This part holds the battery plug and the video aerial's socket at a drone's tail, where both get knocked. Measure x from the centreline, y aft from the two tail posts' axes, and z down from the top plate's underside.

- Posts: 5 mm round, at x ±12.2, running down 25 mm. The part goes on from above, before the top plate.
- Top plate: 2 mm thick, ending at y 4.2, with a notch 15 mm wide from y -2.
- XT60 panel plug, looking aft: flange 27 × 8 × 3.5 mm with its aft face at y 7.4, z 6.2; body 15.6 × 8 mm, its mouth 2.3 mm aft of that face; M2.5 threads 21.5 mm apart.
- SMA jack, looking aft: flange 16 × 5.7 mm with its aft face at y 23, z 16.5; 6.35 mm barrel; M2.5 threads 12.2 mm apart.
- Ahead of y 4.2, stay above z 16; behind it, above z 23.5.

Plugging in pushes and pulls with up to 60 N. We make 1,000 a year, and moulds must stay simple.

A rigid bracket would pass every knock on the aerial into the socket, so this is one TPU moulding that can bend. Two sleeves with 4.7 mm holes grip the 5 mm posts.

The plug's force should not hang on two small screws. Its flange slides up into a slot that is open below, and the slot's walls take push and pull. Less its round corners and the screw hole, the flange bears on about 35 mm² at each side, so 60 N makes 0.9 MPa. Only 1.0 to 1.3 mm of TPU lies between the slot and the posts, which back it up. The screws keep the plug from dropping out.

A 2 mm shelf with side walls runs aft to a rear wall for the socket, about 2.3 mm thick there. Two flange screws keep the socket from turning when an aerial is tightened. A tongue stands in the top plate's notch.

The slot is drafted and opens downward, so the mould's lower half forms it. Only the five holes that look aft need a slide.

CAD program (CadQuery, mm):

```python
"""Tail mount. Grips the tail standoffs. The battery plug's flange slides up into a slot, whose walls take the push and pull of plugging in;
the antenna socket's flange is screwed to the shelf's rear wall. z = 0 is the sleeves' lower end, 13 mm below the top plate's underside, and z runs up; the posts' axes are at y = 72.
Heights such as XT60_Z and SMA_Z count from the ground, 26 mm below z = 0."""

import math
import cadquery as cq

BOTTOM_T, ARM_T, MID_T, TOP_T = 3, 6, 2.5, 2
STANDOFF_D = 5
STANDOFF_L = 25
Z_BOTTOM = 2.5
Z_ARM = Z_BOTTOM + BOTTOM_T
Z_MID = Z_ARM + ARM_T
Z_DECK = Z_MID + MID_T
Z_TOP = Z_DECK + STANDOFF_L
M25_CLEAR = 2.7
SOFT_GRIP = 0.3
DRAFT = math.tan(math.radians(1.5))
RAIL_X = 12.2
TAIL_POST = (RAIL_X, 72)
XT60_Y = 79.4
XT60_Z = 32.8
XT60_PITCH = 21.5
XT60_W = 15.6
XT60_T = 8
XT60_NOSE = 2.3
XT60_FLANGE_W = 27
XT60_FLANGE_T = 3.5
XT60_PLAY = 0.1
SMA_HOLE = 6.5
SMA_Y = 95
SMA_Z = 22.5
SMA_PITCH = 12.2
SMA_FLANGE_W = 16
Z_TAIL, SHELF_T, SHELF_DROP, LUG_DROP, TAIL_BEVEL = 26, 2, (1.5, 6), 8.5, 1
TAIL_BACK = XT60_Y + XT60_NOSE
TAIL_POSTS = [(16.2, 67.5, 3), (16.2, 78, 3), (14.3, TAIL_BACK, 1.2)]
TAIL_TONGUE = [(7, 70.5, 1.3), (7, 77, 1)]
SHELF = [(15.6, 75, 1), (15.6, 80, 3), (14, 85, 6), (14, 97.5, 2)]
PLUG_X, SLOT_X, SLOT_Y = XT60_W / 2 + XT60_PLAY, XT60_FLANGE_W / 2 + XT60_PLAY, XT60_Y - XT60_FLANGE_T - XT60_PLAY
PLUG_ROOM = [(PLUG_X, 66, 0), (PLUG_X, SLOT_Y, 0), (SLOT_X, SLOT_Y, 0), (SLOT_X, XT60_Y, 0), (PLUG_X, XT60_Y, 0), (PLUG_X, TAIL_BACK + XT60_PLAY, 0)]
PLUG_ROOF = XT60_Z + XT60_T / 2 + XT60_PLAY - Z_TAIL
SHELF_ROOM = [(13.9, 66, 0), (13.9, 80, 0), (11.7, 85, 0), (11.7, SMA_Y, 1)]
BESIDE_LUG = [(SMA_HOLE / 2, -LUG_DROP), (SMA_FLANGE_W / 2, -SHELF_DROP[1]), (20, -SHELF_DROP[1]), (20, -LUG_DROP)]  # the rear wall runs on under the socket


def both(half):
    """A symmetric outline from the corners of its left half."""
    return half + [(-x, y, r) for x, y, r in reversed(half)]


def pairs(*points):
    return [(side * x, y) for x, y in points for side in (1, -1)]


def outline(corners, grow=0, z=0):
    """A wire from corners (x, y, radius), grown all round and lifted to z."""
    if sum(a[0] * b[1] - b[0] * a[1] for a, b in zip(corners, corners[1:] + corners[:1])) < 0:
        corners = corners[::-1]
    points, runs = [cq.Vector(x, y, z) for x, y, _ in corners], []
    for i, p in enumerate(points):
        a, b = (p - points[i - 1]).normalized(), (points[(i + 1) % len(points)] - p).normalized()
        turn, out = math.atan2(a.cross(b).z, a.dot(b)), cq.Vector(a.y + b.y, -a.x - b.x, 0).normalized()
        p = p + out * (grow / math.cos(turn / 2))
        r = corners[i][2] and max(corners[i][2] + math.copysign(1, turn) * grow, 0.2)
        run, bulge = r * abs(math.tan(turn / 2)), math.copysign(r / math.cos(turn / 2) - r, turn)
        runs.append((p - a * run, p - out * bulge, p + b * run) if r else (p,))
    edges = []
    for this, following in zip(runs, runs[1:] + runs[:1]):
        if len(this) == 3:
            edges.append(cq.Edge.makeThreePointArc(*this))
        edges.append(cq.Edge.makeLine(this[-1], following[0]))
    return cq.Wire.assembleEdges(edges)


def loft(wires):
    return cq.Workplane(obj=cq.Solid.makeLoft(wires, True))


def drafted(corners, z0, z1, grow=0, way=-1):
    """A loft that is full size at z0, and leans in (way -1) or out (way 1) toward z1."""
    return loft([outline(corners, grow, z0), outline(corners, grow + way * DRAFT * abs(z1 - z0), z1)])


def facing_aft(points, y, z, diameter):
    """Holes in the tail mount that run aft, at these x."""
    return (
        cq.Workplane("XZ", origin=(0, y, z - Z_TAIL))
        .pushPoints([(x, 0) for x in points])
        .circle(diameter / 2)
        .extrude(-3)
    )


height, front, back = Z_TOP - Z_TAIL, SHELF[0][1], SHELF[-1][1]

mount = loft([outline(both(SHELF), -0.2, -LUG_DROP), outline(both(SHELF)), outline(both(SHELF), -0.05, SHELF_T - 0.6), outline(both(SHELF), -0.6, SHELF_T)])
slope = [(front - 1, -SHELF_DROP[0]), (back - 4, -SHELF_DROP[1]), (back - 4, -10), (front - 1, -10)]
mount = mount.cut(cq.Workplane("YZ").polyline(slope).close().extrude(20, both=True))
mount = mount.cut(drafted(both(SHELF_ROOM), 0, -LUG_DROP, way=1))
beside = cq.Workplane("XZ").polyline(BESIDE_LUG).close().extrude(-back)
mount = mount.cut(beside).cut(beside.mirror("YZ"))

mount = mount.union(drafted(both(TAIL_POSTS), 0, height))
bevel = [(TAIL_TONGUE[1][1], height), (TAIL_BACK, height - TAIL_BEVEL), (TAIL_BACK, height)]
mount = mount.cut(cq.Workplane("YZ").polyline(bevel).close().extrude(20, both=True))
mount = mount.union(drafted(both(TAIL_TONGUE), height, height + TOP_T, -0.3))
mount = mount.cut(drafted(both(PLUG_ROOM), PLUG_ROOF, 0, way=1))

mount = mount.cut(
    cq.Workplane("XY")
    .pushPoints(pairs(TAIL_POST))
    .circle((STANDOFF_D - SOFT_GRIP) / 2)
    .extrude(20, both=True)
)
mount = mount.cut(facing_aft((XT60_PITCH / 2, -XT60_PITCH / 2), XT60_Y, XT60_Z, M25_CLEAR))
mount = mount.cut(facing_aft((SMA_PITCH / 2, -SMA_PITCH / 2), SMA_Y, SMA_Z, M25_CLEAR))
mount = mount.cut(facing_aft([0], SMA_Y, SMA_Z, SMA_HOLE))

result = mount
```
